- Carries the pivot of a rocking wheel pair on a tracked sprayer.
- It sits across a downward-open channel beam, 136 mm wide outside, with 4 mm legs. Datum: the beam's top face. The pivot axis is 38 mm below it, the underside of the beam's top 4 mm below it, and the legs' lower edge 62 mm below it.
- Two flanged bronze bushes go into its ends: 25 mm outside, 22 mm bore, 20 mm long, flange 32 mm across and 2 mm thick. The flanges bear on the end faces.
- Motion: 8 degrees each way, slow.
- Worst load: half the loaded machine on one pair, 4.2 kN.
- Mud and water.
- Quantity: 1600 a year.

Two bushes must share one axis, and the beam's two legs must share the load. A single tube right through the beam does both. Separate rings in each leg would have to be lined up during welding.

The boss is S235 tube, 34 mm outside and bored to 24.5 mm, faced to 136 mm so that its ends are flush with the legs and the bush flanges bear on them. The wall is 4.5 mm once the bore is reamed to 25 mm. That gives a face wide enough for the 32 mm flange and enough metal to weld to a 4 mm leg.

The load is mild: 4200 / (2 x 20 x 22) = 4.8 MPa on the bushes, and 4200 / (2 x 4 x 34) = 15 MPa on the legs. Welding draws the bore out of round, so it is reamed to size afterwards. A tube bored to the finished 25 mm would leave the reamer no stock, so it is bored to 24.5 mm before it is welded in, which leaves 0.25 mm a side. The bore's chamfers are 0.75 mm, so that 0.5 mm is left after reaming to lead the bushes in.

The model, in FreeCAD:

```python
"""Pivot boss.

The pivot's axis is z, and the end faces are at z = 0 and z = 136. The beam's top face, the brief's datum, lies parallel to this axis, 38 mm away.
"""

import FreeCAD as App
import Part
from FreeCAD import Vector

BEAM_W = 136
BOSS_D = 34
BUSH_D = 25
REAM = 0.5  # stock across the bore, which is reamed to BUSH_D after welding


def rims(shape, radius):
    """The circular edges of the given radius."""
    return [e for e in shape.Edges if isinstance(e.Curve, Part.Circle) and abs(e.Curve.Radius - radius) < 1e-6]


BORE_R, LEAD_IN = (BUSH_D - REAM) / 2, 0.5 + REAM / 2  # the reamer leaves 0.5 of the lead-in

piece = Part.makeCylinder(BOSS_D / 2, BEAM_W)
piece = piece.cut(Part.makeCylinder(BORE_R, BEAM_W + 2, Vector(0, 0, -1)))
piece = piece.makeChamfer(0.5, rims(piece, BOSS_D / 2))
piece = piece.makeChamfer(LEAD_IN, rims(piece, BORE_R))

result = piece
Part.show(result)
```
